A planet carrier in a wheel hub needs a second side, so that its three pins are held at both ends.

Datum: the top of the carrier's three posts, z = 0.
- Pins: ends 21.96 mm across, on a radius of 56.25 mm at 0, 120 and 240 degrees, reaching z = 6.5.
- Posts: midway between the pins, from 35 to 80 mm radius. Each has a 10 mm dowel at a radius of 60, standing 4.5 mm proud, and two M8 threads at a radius of 68, 14 degrees either side of it.
- A gear 48 mm across passes through the middle.
- The next carrier turns at z = 8. The ring gear's teeth around it leave 177 mm.

The carrier passes 1,910 N m at peak, and up to half of each pin's 11.3 kN arrives here. The planets share the load only if the pins stand true. Oil bath, 200 a year.

Eight millimetres of height is the tight limit. The cheek is 7 mm thick, which leaves 1 mm to the next carrier, and the M8 screws are countersunk so that nothing stands out.

The dowels carry the load: 955 N m over three of them at 60 mm is 5.3 kN each, or 68 MPa in shear. The screws only hold the cheek down.

It is a flat ring, 160 mm outside and 60 inside, laser-cut from C45 and ground on both faces. Laser-cut holes aren't true enough for the pins, so the 22 mm pin holes and the dowel holes are reamed in one set-up, to a true position of 0.02 mm.

The cheek must slip on over dowels and pins together. The pins have 0.04 mm of play, which just covers the 0.02 mm that the holes of the cheek and of the carrier may each be out. The dowel holes are reamed to 10.06 mm: an m6 dowel is up to 10.015 mm, and with the same 0.04 mm it needs 10.055 mm. Holes of 10.03 mm could be 0.025 mm too tight. They are blind, 4.7 mm deep at full size.

The model, in FreeCAD:

```python
"""Carrier cheek."""

import math
import FreeCAD as App
import Part
from FreeCAD import Vector

UP, DOWN = Vector(0, 0, 1), Vector(0, 0, -1)
CLEAR = {3: 3.4, 4: 4.5, 5: 5.5, 6: 6.6, 8: 9, 10: 11, 12: 13.5, 16: 17.5}  # ISO 273 medium
COUNTERSINK = 2.24  # ISO 10642 head, times the size
END_PLAY = 0.4


def polar(r, angle, z):
    return Vector(r * math.cos(math.radians(angle)), r * math.sin(math.radians(angle)), z)


def circle_of(r, count, z, start=0):
    return [polar(r, start + 360 * k / count, z) for k in range(count)]


def on_posts(r, z, *turns):
    """Points on each post between two planets, turned so far from its middle."""
    return [point for turn in turns for point in circle_of(r, PLANETS, z, 180 / PLANETS + turn)]


def countersunk(size, at, way, depth):
    top = COUNTERSINK * size / 2
    holes = []
    for p in at:
        holes.append(Part.makeCylinder(CLEAR[size] / 2, depth, p, way))
        holes.append(Part.makeCone(top, 1, top - 1, p, way))
    return holes


def reamed(size, at, way, depth, through=False):
    holes = [Part.makeCylinder(size / 2, depth, p, way) for p in at]
    if not through:
        holes += [Part.makeCylinder(ream_drill(size) / 2, depth + 1, p, way) for p in at]
    return holes


def orbit(module, sun_teeth, ring_teeth):
    return module * (sun_teeth + ring_teeth) / 4


PLANETS = 3
STAGE_2 = (1.5, 30, 120)
CARRIER_2_D = 160
PIN_2_FOOT = 22
CHEEK_T, CHEEK_BORE, CHEEK_SCREW_R, CHEEK_SCREW_HALF, CHEEK_DOWEL_R, CHEEK_DOWEL_OUT = 7, 60, 68, 14, 60, 4.5
CHEEK_DOWEL_HOLE = 10.06  # slips over an m6 dowel, with the holes of cheek and carrier each out by their 0.02


def ream_drill(size):
    return round(size - 0.2, 1)


CHEEK_HOLES = countersunk(8, on_posts(CHEEK_SCREW_R, CHEEK_T, -CHEEK_SCREW_HALF, CHEEK_SCREW_HALF), DOWN, CHEEK_T)
CHEEK_BORES = reamed(PIN_2_FOOT, circle_of(orbit(*STAGE_2), PLANETS, 0), UP, CHEEK_T, through=True)
CHEEK_BORES += reamed(CHEEK_DOWEL_HOLE, on_posts(CHEEK_DOWEL_R, 0, 0), UP, CHEEK_DOWEL_OUT + END_PLAY / 2)


def flat_ring(bore, d, thickness):
    return Part.makeCylinder(d / 2, thickness).cut(Part.makeCylinder(bore / 2, thickness))


cheek = flat_ring(CHEEK_BORE, CARRIER_2_D, CHEEK_T)
for hole in CHEEK_HOLES + CHEEK_BORES:
    cheek = cheek.cut(hole)

result = cheek.removeSplitter()
Part.show(result)
```
